An underwater arm's gripper has one thin jaw, 5 mm thick, and needs the jaw that closes round it. The new jaw turns on a 4.45 mm sleeve, the datum, in a slot 10.2 mm wide, which the pivot's screw draws in to 10.14 mm; the thin jaw turns 31 mm away. Midway between them the thin jaw's heel, 5.9 mm thick, shares a 4 mm pin with this one. The pin moves from 0.7 to 13.7 mm ahead of the pivot line and drives this jaw through two sliding blocks, 6 x 5.5 mm and 1.9 mm thick, outside that heel, each with up to 250 N. When shut and empty, the thin jaw's tip, about 82 mm out, crosses this one's by 2.6 mm; it may arrive 0.75 mm off centre, and has a 0.8 mm bevel on both faces to lead it in. Sea water; grip on wet, round objects; 200 pieces a year.

To enclose the other jaw at both ends, this one starts as a 10 mm plate of aluminium 6061-T6, milled to profile and hard anodised. The full 10 mm fills the head's slot, so the pivot needs no boss.

At the heel a fork 6.1 mm wide is cut with a round cutter and takes the 5.9 mm heel of its partner. Two leaves of 1.95 mm remain, and each has a 5.65 mm wide slot for a sliding block. The cut runs so deep that it opens into the largest lightening hole.

Towards the tip a gap of 5.2 mm splits the jaw into two blades of 2.4 mm. The thin jaw enters with 0.1 mm each side, so the tips can cross and still pinch a thin line. Between fork and gap the plate stays solid apart from its holes, and this ties the two sides together.

The curved edge has vees 0.8 mm deep at 2 mm pitch for wet, round objects.

The part in CadQuery (millimetres):

```python
"""Twin jaw."""

import math
import cadquery as cq

COLLAR_D = 40
SEAM = 0.4  # chamfer at both ends of every lightening hole
PLAY = 0.05  # left at the inner end of the sliding block's slot
PIVOTS = 31
LUG_R = 4.5
SLEEVE_D = 4.5
TWIN_T = 10
TWIN_GAP = 5.2
BITE = -PIVOTS / 2
JAW_BACK = ((4.5, -0.5), (4, 46.5), (-14, 81.6))
BACK_BEVEL, BACK_BEVEL_FROM = 0.6, 8  # along both faces of the back, from so far up the jaw
JAW_TIP = ((-14.9, 81.9), (BITE, 81.2))
JAW_EDGE = ((BITE, 63.5), (-11, 35), (-15.6, 6.8))
JAW_HOLES = (((-3.2, 13.7), 15), ((-1.3, 30.2), 13), ((-2.5, 44.5), 11), ((-5.6, 56.6), 9), ((-9.8, 66.3), 7))
TEETH, TOOTH_PITCH, TOOTH_DEEP, FIRST_TOOTH = 26, 2, 0.8, 11.5
HEEL_TILT = 3.5
HEEL_L = 20.7
HEEL_R = 5.8
HEEL_CORNER = 4.8
HEEL_FILLET = 4.5
HEEL_GAP = 6.1
SHOE_L = 6
SHOE_W = 5.5
SHOE_R = 1.8
SHOE_PLAY = 0.15  # in the anodised slot, with room to swell
TIP_SLOT = ((-11.5, 44), (-1.5, 61))  # floor of the gap between the twin blades
TWIN_FORK = ((-33.5, -8.6), 31.5)  # centre and radius of the sawn fork, which opens into the first hole


def polar(radius, degrees):
    return cq.Vector(radius * math.cos(math.radians(degrees)), radius * math.sin(math.radians(degrees)), 0)


def heel_slot(thickness):
    """The slot in which a shoe slides; its outer end stops the open jaw."""
    near = PIVOTS / 2 - PLAY
    return (
        cq.Workplane()
        .box(HEEL_L - near + SHOE_L, SHOE_W + SHOE_PLAY, 2 * thickness)
        .edges("|Z")
        .fillet(SHOE_R)
        .rotate((0, 0, 0), (0, 0, 1), -HEEL_TILT)
        .translate(polar((near + HEEL_L) / 2, 180 - HEEL_TILT))
    )


def jaw_blank(thickness):
    tip, nose = polar(HEEL_L, 180 - HEEL_TILT), polar(HEEL_L + HEEL_R, 180 - HEEL_TILT)
    side, hub = polar(HEEL_R, 90 - HEEL_TILT), polar(LUG_R, 270 - HEEL_TILT)
    corner, under = nose + side, tip - side
    lug = cq.Edge.makeTangentArc(hub, polar(1, -HEEL_TILT), cq.Vector(*JAW_BACK[0], 0))
    return (
        cq.Workplane("XY", origin=(0, 0, -thickness / 2))
        .moveTo(*JAW_BACK[0])
        .threePointArc(*JAW_BACK[1:])
        .threePointArc(*JAW_TIP)
        .lineTo(*JAW_EDGE[0])
        .threePointArc(*JAW_EDGE[1:])
        .lineTo(corner.x, corner.y)
        .lineTo(nose.x, nose.y)
        .tangentArcPoint((under.x, under.y), relative=False)
        .lineTo(hub.x, hub.y)
        .threePointArc(lug.positionAt(0.5), JAW_BACK[0])
        .close()
        .extrude(thickness)
        .edges(cq.selectors.NearestToPointSelector((*JAW_EDGE[-1], 0)))
        .fillet(HEEL_FILLET)
        .edges(cq.selectors.NearestToPointSelector((corner.x, corner.y, 0)))
        .fillet(HEEL_CORNER)
    )


def tooth_roots():
    """The bottom of each vee along the gripping edge."""
    edge = cq.Edge.makeThreePointArc(*[cq.Vector(x, y, 0) for x, y in JAW_EDGE])
    centre, places = edge.arcCenter(), [FIRST_TOOTH + k * TOOTH_PITCH for k in range(TEETH)]
    return [(centre.x + math.sqrt(edge.radius() ** 2 - (y - centre.y) ** 2) + TOOTH_DEEP, y) for y in places]


def back_bevel(z):
    """What is cut from the back's edge of a face at height z."""
    back = cq.Edge.makeThreePointArc(*[cq.Vector(x, y, 0) for x, y in JAW_BACK])
    centre, radius = back.arcCenter(), back.radius()
    start, end = [math.degrees(math.asin((y - centre.y) / radius)) for y in (BACK_BEVEL_FROM, JAW_TIP[0][1] + 2)]
    return (
        cq.Workplane("XZ")
        .polyline([(radius - BACK_BEVEL, 0), (radius + BACK_BEVEL, -2 * BACK_BEVEL), (radius + BACK_BEVEL, 0)])
        .close()
        .revolve(end - start, (0, 0), (0, 1))
        .rotate((0, 0, 0), (0, 0, 1), start)
        .translate((centre.x, centre.y, z))
    )


def jaw(thickness):
    """With 250 N on each sliding block, fully open, the slot's corners see 210 MPa."""
    half = thickness / 2
    bevel = back_bevel(half)
    blade = jaw_blank(thickness).cut(bevel).cut(bevel.mirror("XY"))
    for (x, y), d in JAW_HOLES:
        r = d / 2
        hole = (
            cq.Workplane("XZ", origin=(x, y, 0))
            .polyline([(0, -half), (r + SEAM, -half), (r, SEAM - half), (r, half - SEAM), (r + SEAM, half), (0, half)])
            .close()
            .revolve(360, (0, 0), (0, 1))
        )
        blade = blade.cut(hole)
    for x, y in tooth_roots():
        vee = (
            cq.Workplane("XY", origin=(x, y, -thickness))
            .polyline([(0, 0), (-2, 2), (-2, -2)])
            .close()
            .extrude(2 * thickness)
        )
        blade = blade.cut(vee)
    return blade.cut(heel_slot(thickness))


start, end = [cq.Vector(x, y, 0) for x, y in TIP_SLOT]
along = end - start
sleeve_hole = cq.Workplane().cylinder(2 * TWIN_T, SLEEVE_D / 2)
fork = cq.Workplane("XY", origin=(*TWIN_FORK[0], 0)).cylinder(HEEL_GAP, TWIN_FORK[1])
tip_gap = (
    cq.Workplane()
    .box(3 * COLLAR_D, COLLAR_D, TWIN_GAP, centered=(True, False, True))
    .rotate((0, 0, 0), (0, 0, 1), math.degrees(math.atan2(along.y, along.x)))
    .translate(start)
)

result = jaw(TWIN_T).cut(sleeve_hole).cut(fork).cut(tip_gap)
```
